Needed: 4,000 a year of a part that keeps a motor's front ball bearing from moving rearward in its seat.

The datum is the bearing's rear face.
- Bearing 6208: outer ring from 69.6 to 80 mm across, with a 1 mm chamfer outside. The inner ring and a 49 mm shaft collar turn and must stay free.
- The steel seat round the bearing, 104 mm outside, ends 0.1 mm below the datum. It has four M5 threads on a 93 mm circle, 90 degrees apart.
- An aluminium flange surrounds the seat and has a flat ledge level with the datum.
- Room behind the datum: 6 mm, screw heads included, out to a radius of 58 mm; then come windings.
- Load: straight teeth give no steady thrust. It holds a rotor of about 5.5 kg in any attitude. Dry, up to 130 °C.

A flat ring does this, laser-cut from 3 mm S235, tumbled and zinc plated. With the 2.75 mm heads of M5 button screws it stands 5.75 mm high, within the 6 mm.

The bore is 72 mm. It covers the outer ring's flat face by 3 mm all round and stays 11.5 mm away from the turning collar. The outside is 114 mm, so the rim lies 5 mm on the aluminium ledge. The four 5.5 mm holes on the 93 mm circle fall between these two supports. As the seat ends 0.1 mm low, the screws press the ring on bearing and flange at once, and the bearing cannot be left loose. A 6208 of normal class may be up to 0.12 mm narrower, but about 0.5 kN at each screw dishes the ring down to it: tilting on the ledge's edge, 52 mm from the axis, the ring meets the seat's inner edge, at 40.5 mm, only when its bore, at 36 mm, is 0.1 x 16 / 11.5 = 0.14 mm down. The rotor's weight, 54 N, is small beside the clamping force, so the thickness is not critical.

CAD program (CadQuery, mm):

```python
"""Bearing retainer."""

import cadquery as cq

CLEARANCE = {3: 3.4, 4: 4.5, 5: 5.5, 6: 6.6, 8: 9, 10: 11}
RETAINER_OD, RETAINER_ID, RETAINER_T = 114, 72, 3
RETAINER_PCD = 93

result = (
    cq.Workplane("XY")
    .circle(RETAINER_OD / 2)
    .circle(RETAINER_ID / 2)
    .extrude(RETAINER_T)
    .faces(">Z")
    .workplane(origin=(0, 0, RETAINER_T))
    .polarArray(RETAINER_PCD / 2, 45, 360, 4)
    .hole(CLEARANCE[5])
)
```
